Someone will pull hard on the locked chute door. The part you design sits on the door's inside, near its top edge, and is what the lock's bolt catches.

Datum: the door's inner face is y = 0, inward negative; z = 0 is the height that you may reach up to; x = 0 is the middle of the door.
- The bolt comes down from above. It is 20 mm wide and reaches down to z = -7. Its back is flat, at y = -24. Its front is bevelled at 45°, from y = -23 at the tip to y = -12 at z = 4, so that your nose lifts it as the door shuts.
- A ledge on the lock, 40 mm wide and from z = -3 up, has its face at y = -34. You stop the door by meeting it.
- The door's front is 2 mm sheet, 343 mm wide between its side walls. Its handle is in the middle, 29 mm below you.

The lock is rated to hold 1,500 N. Bags slide past, so leave no sharp corners on the nose. Annual quantity 20.

A tongue with a window is the simplest thing a bolt can catch. It is cut flat from 4 mm S235 and welded on edge to the door.

The tongue is 40 mm wide and reaches 34 mm inward, where its nose meets the lock's ledge. The window is 26 x 15 mm. It gives the bolt 3 mm on each side, 1 mm behind and, thanks to the bevel, at least 6 mm in front, enough for a welded door.

At 1,500 N the bolt bears on the 9 mm web behind the window. Over the 26 mm span, 1,500 x (2 x 26 - 20) / 8 = 6 N m on 54 mm³ gives 111 MPa, under half of yield.

A short weld in the middle would put the whole pull on a small strip of thin sheet. The plate therefore continues as a 10 mm rib across the full 343 mm, which stiffens the door's top edge and spreads the pull. The nose has 4 mm corners, so that bags don't snag.

The part in build123d (millimetres):

```python
"""Chute keeper."""

from build123d import *

CUT = Mode.SUBTRACT
SHEET = 2
MODULE_W = 550
BOLT_W = 20
BOLT_Y = (-24, -12)
KEEPER_W = 40
KEEPER_T = 4
KEEPER_NOSE = -34
KEEPER_RIB = 10
CHUTE_X = (100, 450)
BUSH_FLANGE = 1
END_PLAY = 0.5
CHEEK_X = CHUTE_X[0] + BUSH_FLANGE + END_PLAY
BUCKET_W = MODULE_W - 2 * (CHEEK_X + SHEET)


def about(middle, size):
    return (middle - size / 2, middle + size / 2)


def block(x, y, z, mode=Mode.ADD):
    """A block between three pairs of limits."""
    with Locations((min(x), min(y), min(z))):
        Box(*(max(v) - min(v) for v in (x, y, z)), align=Align.MIN, mode=mode)


def across(axis, limits):
    """The sketch plane at one end of a span, so that extruding runs through it. Its coordinates are (y, z), (x, z) or (x, y)."""
    return {"x": Plane.YZ.offset(min(limits)), "y": Plane.XZ.offset(-max(limits)), "z": Plane.XY.offset(min(limits))}[axis]


def prism(axis, limits, points, radius=0, mode=Mode.ADD):
    """A polygon, its corners rounded, extruded through a span."""
    plane = across(axis, limits)
    with BuildSketch(plane) as outline:
        Polygon(*points, align=None)
        if radius:
            fillet(outline.vertices(), radius)
    extrude(outline.sketch, max(limits) - min(limits), dir=plane.z_dir, mode=mode)


def window(axis, limits, a, b, radius=2, mode=CUT):
    """A rounded rectangle through a span."""
    prism(axis, limits, [(a[0], b[0]), (a[1], b[0]), (a[1], b[1]), (a[0], b[1])], radius, mode)


door = 0
length = BUCKET_W

plate = (-KEEPER_T, 0)
with BuildPart() as tongue:
    block(about(0, KEEPER_W), (KEEPER_NOSE, door), plate)
    block(about(0, length), (door - KEEPER_RIB, door), plate)
    fillet(tongue.edges().filter_by(Axis.Z).group_by(Axis.Y)[0], 4)
    window("z", plate, about(0, BOLT_W + 6), (BOLT_Y[0] - 1, BOLT_Y[1] + 2), 1)

result = tongue.part
```
